Design the front half of the sliding outer post of a coffee brewer. It covers the front and the −y side; a rear half covers the rest.

Measure from the post's axis at its top plane, x forward.

- The brewer's head rests on top, 203 mm wide and flush with the post. It is held by M4 screws at (±55, −90).
- Two 12 mm guide poles butt from below at (79, ±38), each with an M6 bolt from above. A 20 mm collar passes at (79, 0).
- The front face lies at x = 102, where the brew basket stops against it.
- The fixed inner post is 198 x 197 mm. Glides 11 mm across stand 1.5 mm proud of it, at x = ±55 on its sides and y = ±80 on its front.
- The base lies 300 mm below the top.
- Loads: 130 N of lift and 23 N m of nodding.
- The post is in full view and wiped daily. 3,000 a year. The brake can't fold a closed box.

This half is seen from the front, so its seams belong on the sides. A single 1 mm 304 sheet forms the −y side, the front and a short return on the other side, with two corners of 8 mm outside radius. The return has an 18 mm lap and is set in by one thickness, its corner included, so the rear half's side lies flat over the lap and flush with the head. That side's front edge stands 1 mm proud of the round corner, and this half's own rear edge, at x = −100 on the −y side, stands as proud of the rear half's corner. Both must be deburred, as the post is wiped by hand. The lap ends at x = 76, clear of the glides, whose edge is at 60.5.

The sheet is laser cut, and the top flanges are folded before the round corners. The side flange is 20 mm deep and takes two clinch nuts for the head's screws. The front flange is 38 mm deep, because the poles' bolts sit 23 mm behind the face and need metal beyond them. Its holes are 6.6 mm for M6, and 22 mm for the collar.

At 299 mm high the post stays 1 mm above the base when lowered.

The model, in FreeCAD:

```python
"""Column front. The origin is on the post's axis at its lower end; the brief's top plane is at z = 299."""

import FreeCAD as App
import Part
from FreeCAD import Vector

T = 1  # stainless sheet; bends have one thickness of inside radius
HALF, CORNER, LAP = 101.5, 8, 18  # half width, rounded corners, spot-welded laps
COLUMN_X, COLUMN_Z, HEAD_Z = 102, 51, 350
HEAD_SCREWS = [(-55, -90), (55, -90)]  # in each outer half
ROD_X = 181
POLE_Y = 38
COLLAR_D = 20


def section(runs, centres):
    """A face bounded by straight runs, each joined to the next by an arc about its centre."""
    edges = []
    for i, (run, centre) in enumerate(zip(runs, centres)):
        start, end = run[-1], runs[(i + 1) % len(runs)][0]
        outward = ((start + end) * 0.5 - centre).normalize()
        middle = centre + outward * (start - centre).Length
        edges += Part.makePolygon(run).Edges
        edges.append(Part.Arc(start, middle, end).toShape())
    return Part.Face(Part.Wire(edges))


def flange(span, reach):
    """A bend and its flange along x: the wall comes from below, the flange reaches to +y under z = 0."""
    x = -span / 2
    wall = [Vector(x, T, -2 * T), Vector(x, T, -3 * T), Vector(x, 0, -3 * T), Vector(x, 0, -2 * T)]
    leaf = [Vector(x, 2 * T, 0), Vector(x, reach, 0), Vector(x, reach, -T), Vector(x, 2 * T, -T)]
    centre = Vector(x, 2 * T, -2 * T)
    return section([wall, leaf], [centre, centre]).extrude(Vector(span, 0, 0))


def outer_half(start, corner):
    """A side with its top flange, an end wall and a lap."""
    a, b = COLUMN_X - corner, HALF - corner  # where the corners begin
    side = [
        Vector(a, T - HALF, 0),
        Vector(start - COLUMN_X, T - HALF, 0),
        Vector(start - COLUMN_X, -HALF, 0),
        Vector(a, -HALF, 0),
    ]
    end_outside = [Vector(COLUMN_X, -b, 0), Vector(COLUMN_X, b - T, 0)]
    lap = [
        Vector(a, HALF - T, 0),
        Vector(a - LAP, HALF - T, 0),
        Vector(a - LAP, HALF - 2 * T, 0),
        Vector(a, HALF - 2 * T, 0),
    ]
    end_inside = [Vector(COLUMN_X - T, b - T, 0), Vector(COLUMN_X - T, -b, 0)]
    side_centre, lap_centre = Vector(a, -b, 0), Vector(a, b - T, 0)
    half = section(
        [side, end_outside, lap, end_inside],
        [side_centre, lap_centre, lap_centre, side_centre],
    ).extrude(Vector(0, 0, HEAD_Z - COLUMN_Z - 2 * T))
    return half.fuse(flange(168, 20).translated(Vector(0, -HALF, HEAD_Z - COLUMN_Z)))


top = HEAD_Z - COLUMN_Z
# the poles are bolted through this flange
pole_flange = flange(130, 38)
pole_flange.rotate(Vector(0, 0, 0), Vector(0, 0, 1), 90)
pole_flange.translate(Vector(COLUMN_X, 0, top))

holes = [(x, y, 5.4) for x, y in HEAD_SCREWS]
holes += [(ROD_X - COLUMN_X, y, 6.6) for y in (-POLE_Y, POLE_Y)]
holes.append((ROD_X - COLUMN_X, 0, COLLAR_D + 2))

result = outer_half(2 * T, CORNER).fuse(pole_flange)
result = result.cut([Part.makeCylinder(d / 2, 2 * T, Vector(x, y, top - 2 * T)) for x, y, d in holes])
result = result.removeSplitter()
Part.show(result)
```
